- Inside a robot's base, three cable bundles run from the connector panel into free loops that wind and unwind as the arm turns ±170°. This part anchors them, so that no movement reaches the plugs.
- Datum: midway between two cast bosses, on their faces, which look down. The bosses are about 20 mm across, 124 mm apart, and deep enough to be tapped.
- The bundles hang below, side by side at 32 mm pitch, square to the line of the bosses: 21 mm thick in the middle, 16 and 13 mm outside.
- Above the boss faces there are 9 mm to the base's floor. Below them there are 51 mm to the plate that the robot stands on.
- It is reached from below, before the robot is bolted down. Dry, some dust.
- Quantity: 1,500 a year.

Cable ties hold bundles of different thickness with one hole pattern, so this can be a flat strip. I cut it by laser from 3 mm S235, 20 mm wide to match the bosses and 144 mm long. Two 6.6 mm holes, 124 mm apart, take M6 screws.

Each bundle gets a pair of slots, 4 mm wide and 9 mm long, 14 mm apart between centres. The tie goes up through one slot, over the 10 mm web and down the other, so it can't slide along the strip. The 9 mm above the strip leaves room for the tie's back. The pairs repeat at 32 mm, which leaves 32 − 10.5 − 8 = 13.5 mm between the two thickest bundles.

The ties tug at the slot edges with every turn of the arm. The strip is therefore tumbled to take the sharpness off, then zinc plated.

The part in build123d (millimetres):

```python
"""Tie bridge. The origin is the brief's datum, but z points down in the robot: the face at z = 0 lies on the bosses, and the bundles hang from the face at z = 3."""

import math
from collections import namedtuple
from build123d import *

CLEAR = {3: 3.4, 4: 4.5, 5: 5.5, 6: 6.6, 8: 9, 10: 11, 12: 13.5, 16: 18}
WAYS = {"+X": (1, 0, 0), "-X": (-1, 0, 0), "+Y": (0, 1, 0), "-Y": (0, -1, 0), "+Z": (0, 0, 1), "-Z": (0, 0, -1)}


def facing(way, x=0, y=0, z=0):
    """The face at x, y, z that looks along way."""
    return Plane((x, y, z), x_dir=(0, 1, 0) if way[1] == "X" else (1, 0, 0), z_dir=WAYS[way])


def oblong(u0, u1, v0, v1, r=0):
    return [(u0, v0, r), (u1, v0, r), (u1, v1, r), (u0, v1, r)]


def outline(corners):
    """A closed wire of lines and arcs through corners (u, v) or (u, v, radius)."""
    turns = []
    for k, (u, v, *radius) in enumerate(corners):
        here = Vector(u, v)
        back, on = [(Vector(*corners[i % len(corners)][:2]) - here).normalized() for i in (k - 1, k + 1)]
        r, half = sum(radius), math.acos(max(-1, back.dot(on))) / 2
        middle = here + (back + on).normalized() * (r / math.sin(half) - r) if r else None
        turns.append((here + back * (r / math.tan(half)), middle, here + on * (r / math.tan(half))))
    edges = []
    for (start, middle, end), following in zip(turns, turns[1:] + turns[:1]):
        if middle is not None:
            edges.append(Edge.make_three_point_arc(start, middle, end))
        if (following[0] - end).length > 1e-6:
            edges.append(Edge.make_line(end, following[0]))
    return Wire(edges)


Bolting = namedtuple("Bolting", "plane points m length")  # the plane lies under the heads
Sheet = namedtuple("Sheet", "t corners holes leg leg_holes", defaults=((), ()))


def fold(sheet):
    t, leg = sheet.t, Plane((sheet.t, 0, 0), x_dir=(0, 0, 1), z_dir=(-1, 0, 0))
    for plane, corners, holes in ((Plane.XY, sheet.corners, sheet.holes), (leg, sheet.leg, sheet.leg_holes))[:2 if sheet.leg else 1]:
        with BuildSketch(plane) as flat:
            add(Face(outline(corners)))
            for u, v, d, *length in holes:
                with Locations((u, v)):
                    if length:
                        SlotCenterToCenter(length[0], d, mode=Mode.SUBTRACT)
                    else:
                        Circle(float(str(d).lstrip("M")) / 2, mode=Mode.SUBTRACT)
        extrude(flat.sketch, amount=t, dir=plane.z_dir)
    if sheet.leg:
        tangent = sheet.corners[0][0]
        section = Plane.XY.offset(tangent) * Face(outline(oblong(0, t, sheet.corners[0][1], sheet.corners[-1][1])))
        revolve(section, Axis((tangent, 0, tangent), (0, -1, 0)), 90)


FLOOR_Z = 60
BASE_CLIPS = Bolting(facing("-Z", z=FLOOR_Z - 12), [(-118, -62), (-118, 62)], 6, 14)
TIE_PITCH = 32
TIE_BRIDGE = Sheet(3, oblong(-10, 10, -72, 72, 4), [(0, v, CLEAR[6]) for u, v in BASE_CLIPS.points] + [(0, k * TIE_PITCH + v, 4, 5) for k in (-1, 0, 1) for v in (-7, 7)])

with BuildPart() as bridge:
    fold(TIE_BRIDGE)

result = bridge.part
```
